- Job: the upper side member of a mounted orchard sprayer's frame. It ties the rear mast to the front frame that hangs on the tractor.
- Datum: the front face of the mast's upright, a 40 mm square tube.
- The other end meets the rear face of a level 40 mm square tube, 820 mm ahead of the datum and at the same height.
- A 40 mm square post stands on top of this part, 330 mm ahead of the datum.
- Loads in a 3 g jolt: 1.2 kN of pull along it and 500 N downward from the post.
- Always wet with spray liquid, which must not rot it from inside.
- 20 a year.

A square tube meets flat faces with two straight cuts. I take 40 x 40 x 3 mm in S235, since its width matches all three neighbours and their sides lie flush. At each joint, two of the four welds fill the groove over a tube's rounded corners. The saw cuts it to 820 mm.

Strength isn't the limit. The post gives 500 x 330 x 490 / 820 = 99 N m, or 21 MPa, and the pull adds 3 MPa.

Rot from inside is the real danger. The welded frame is therefore hot-dip galvanised, which coats the inside too. But both ends are shut by welds, and a closed tube in a zinc bath can burst. Two 14 mm holes in the underside, 20 mm from the ends, let air out and zinc in and out. Later they drain any water. With one hole at each end, a 40 mm square tube needs 14 mm for air and zinc to run freely; 10 mm holes would be 4 mm too small.

The model, in CadQuery:

```python
"""Top rail, drawn on end: z runs ahead from the upright's front face, and y points down."""

import cadquery as cq

TUBE = 40
TUBE_WALL = 3
VENT_D = 14
UPRIGHT_Y = -1890
HEAD_Y = -1050

RAIL_L = HEAD_Y - UPRIGHT_Y - TUBE / 2


def square_tube(length, w=TUBE, h=TUBE, wall=TUBE_WALL):
    bore = (
        cq.Workplane("XY")
        .rect(w - 2 * wall, h - 2 * wall)
        .extrude(length)
        .edges("|Z")
        .fillet(wall)
    )
    return cq.Workplane("XY").rect(w, h).extrude(length).edges("|Z").fillet(2 * wall).cut(bore)


def tube_of(length, vent=20):
    """Where welds shut its ends, it has a hole near each, by which the galvaniser's zinc runs in and out."""
    vents = (
        cq.Workplane("XZ", origin=(0, TUBE / 2, 0))
        .pushPoints([(0, vent), (0, length - vent)])
        .circle(VENT_D / 2)
        .extrude(8)
    )
    return square_tube(length).cut(vents)


result = tube_of(RAIL_L)
```
